A 2.6 kg battery pack, 212 × 90 mm, rests in a thin metal tray in a drone and needs something between the two. The tray's floor is 186 × 92 mm with a 64 × 50 mm window at its centre. From that centre, M4 button heads 2.2 mm high stand at 50 mm either way and 15.6 mm to one side, and M3 heads at 84 mm either way and 33 mm to the other; a key must still reach them. Between the tray's floor and the lid above the pack there are only 8.3 mm to share between cushion, the 1.5 mm thick straps over the pack, and clearance. Landings press with about 5.5 g. 240 a year.

The pad has to keep the pack off the screw heads and soften landings without using up the room under the lid. At 4 mm it stands 1.8 mm above the highest heads and leaves 4.3 mm between pack and lid, or 2.8 mm over the straps.

At 5.5 g the pack presses with 2.6 × 54 = 140 N. Over some 13,000 mm² that is about 11 kPa, so a closed-cell foam of ordinary softness gives only part of its thickness. Closed cells also keep it from soaking up water.

The outline is 186 × 90 mm: the tray's length and the pack's width. Holes of 10 mm over the M4 heads and 8 mm over the M3 heads let the key in with the pad already glued down, so the tray can be unscrewed for service. The middle is cut out to match the tray's window. Flat foam with a few holes is laser-cut from sheet, with no die to pay for.

The model, in FreeCAD:

```python
"""Battery pad."""

import math
import FreeCAD as App
import Part
from FreeCAD import Vector

POST_R = 100
BATTERY = (212, 90, 59)
BATTERY_Y = 71
TRAY_BASE = 186
TRAY_BOLT = (84, -33)
PAD_T = 4


def polar(r, angle):
    return r * math.cos(math.radians(angle)), r * math.sin(math.radians(angle))


def rounded_box(length, width, height, radius):
    box = Part.makeBox(length, width, height, Vector(-length / 2, -width / 2, 0))
    uprights = [e for e in box.Edges if e.BoundBox.ZLength > height / 2]
    return box.makeFillet(radius, uprights)


POSTS = [polar(POST_R, 60 * k) for k in range(6)]
TRAY_HOLES, TRAY_BOLTS = [(x, y - BATTERY_Y) for x, y in POSTS[1:3]], [(side * TRAY_BOLT[0], TRAY_BOLT[1]) for side in (1, -1)]
TRAY_WINDOW = (64, 50)

pad = rounded_box(TRAY_BASE, BATTERY[1], PAD_T, 3)
pad = pad.cut(rounded_box(*TRAY_WINDOW, PAD_T, 10))
for places, radius in ((TRAY_HOLES, 5), (TRAY_BOLTS, 4)):  # the key reaches the tray's screws
    for x, y in places:
        pad = pad.cut(Part.makeCylinder(radius, PAD_T, Vector(x, y, 0)))

result = pad
Part.show(result)
```
